- One of two lifting points on the round steel frame of an alternator, used in the workshop.
- Frame: a barrel 660 mm across with 10 mm of wall. Datum: its axis.
- The lugs sit 45 degrees either side of the top, because a terminal box 460 mm wide covers the crown from 345 mm above the axis.
- The alternator weighs about 1,450 kg. A spreader pulls both lugs straight up; allow twice the weight, 14.2 kN a lug.
- Shackles have a 35 mm pin.
- The frame is stress relieved and bored after the lugs are on.
- 300 a year.

The lug is a flat plate of 20 mm S235, laser cut with its foot curved to the 660 mm barrel, so it needs no fitting before it is welded. It stands across the barrel's axis. The vertical pull then lies in the plane of the plate, although it meets the lug at 45 degrees.

The foot is about 130 mm wide and spreads the sideways part of the pull over the thin barrel wall. That part is 10 kN, 48 mm above the surface, and gives 480,000 / 56,000 = 8.6 MPa at the root.

A 40 mm hole takes the 35 mm pin, with 22 mm of metal above it. Beside the hole 50 × 20 mm remains, at 14 MPa. Strength alone would allow a thinner plate; 20 mm gives the pin a broad bearing and the weld a stout edge. The top corners are rounded to 30 mm so that the shackle can swing.

The model, in CadQuery:

```python
"""Barrel lug, drawn upright at the top of the barrel, whose axis is x. In place it is turned 45 degrees about that axis."""

import cadquery as cq

EYE_T = 20
EYE_HOLE = 40
BARREL_D = 660

top = BARREL_D / 2

# A plate across the barrel, cut to its curve.
barrel = cq.Workplane("YZ").circle(BARREL_D / 2).extrude(EYE_T, both=True)
eye = cq.Workplane("YZ").center(0, top + 48).circle(EYE_HOLE / 2).extrude(EYE_T, both=True)

result = (
    cq.Workplane("YZ")
    .polyline([(-70, top - 20), (70, top - 20), (30, top + 90), (-30, top + 90)])
    .close()
    .extrude(EYE_T / 2, both=True)
    .edges("|X")
    .edges(">Z")
    .fillet(30)
    .cut(barrel)
    .cut(eye)
)
```
